- Task: connects the tip of a bending piezo blade to a small film hinge beside it. A pair of these, one on each face of the hinge film, forms the bracket.
- Datum: centre of the blade's tip; y to the left, z up.
- Blade tip: 0.289 mm thick in y and 1.1 mm high, passing through at right angles. Just behind, it steps up to 0.489 mm thick, and the bracket must stop on that step.
- Hinge: its line is at y = 0.6, and the film must be bare from y = 0.4. Two film straps leave there, between 0.4 and 0.75 mm above and below the middle.
- Frame: a wall at y = −0.74, and plates 0.85 mm above and below the middle. The blade tip moves 0.2 mm each way and must not touch.
- The finished hinge stack, two equal stiff layers on a 0.023 mm film, is 0.143 mm thick.
- Load: 0.064 N along y, reversing.
- 40 a year.

This is a frame round the blade's end, 0.8 mm wide and 1.5 mm high, in 0.05 mm phenolic laminate with 0.01 mm of sheet adhesive. The laminate is light and keeps the live blade apart from the linkage.

The slot is 0.389 × 1.25 mm. It clears the blade by 0.05 mm on each side for glue, yet is narrower than the 0.489 mm step, so the bracket seats there.

On either side of the slot 0.21 mm remains. Taken as a beam 1.25 mm long and fixed at its ends, that side carries 0.064 × 1.25/8 = 0.01 N·mm, about 14 MPa over the pair. The left edge, at y = 0.4, sets the start of the hinge, and the full height grips both straps.

To the right the bracket ends at y = −0.4. With 0.2 mm of tip travel it still clears the frame wall by 0.14 mm. The hinge edge is cut in the sheet before pressing, and the rest afterwards.

The part in CadQuery (millimetres):

```python
"""Tip skin, drawn flat: x to the left, y up, thickness along z. The centre of the blade's tip lies at x = -0.95, y = 0."""

import cadquery as cq

ADHESIVE = 0.01  # sheet adhesive, tacked on the linkage's skins before they are cut
HINGE_SKIN = 0.05 + ADHESIVE
CUT_PLAY, STOCK_PLAY = 0.15, 0.1  # in a slot or hole, against a cut edge and against a stock face; glue fills it
BLADE_Y = 3
PZT_T = 0.127
CORE_T = 0.025
BOND = 0.005
TIP_H = 1.1
BLADE_T = CORE_T + 2 * (BOND + PZT_T)
PAN_Y = 3.95
LINK_L, LINK_H = 0.7, 1.5
LINK_GAP = 0.4
BRACKET_EDGE = -1.35
ROCKER_IN = LINK_L / 2 + LINK_GAP / 2


def tip_bracket():
    return (
        cq.Workplane("XY")
        .moveTo((BRACKET_EDGE - ROCKER_IN) / 2, 0)
        .rect(-ROCKER_IN - BRACKET_EDGE, LINK_H)
        .moveTo(BLADE_Y - PAN_Y, 0)
        .rect(BLADE_T + STOCK_PLAY, TIP_H + CUT_PLAY)
    )


outline = tip_bracket()
thickness = HINGE_SKIN

result = outline.extrude(thickness)
```
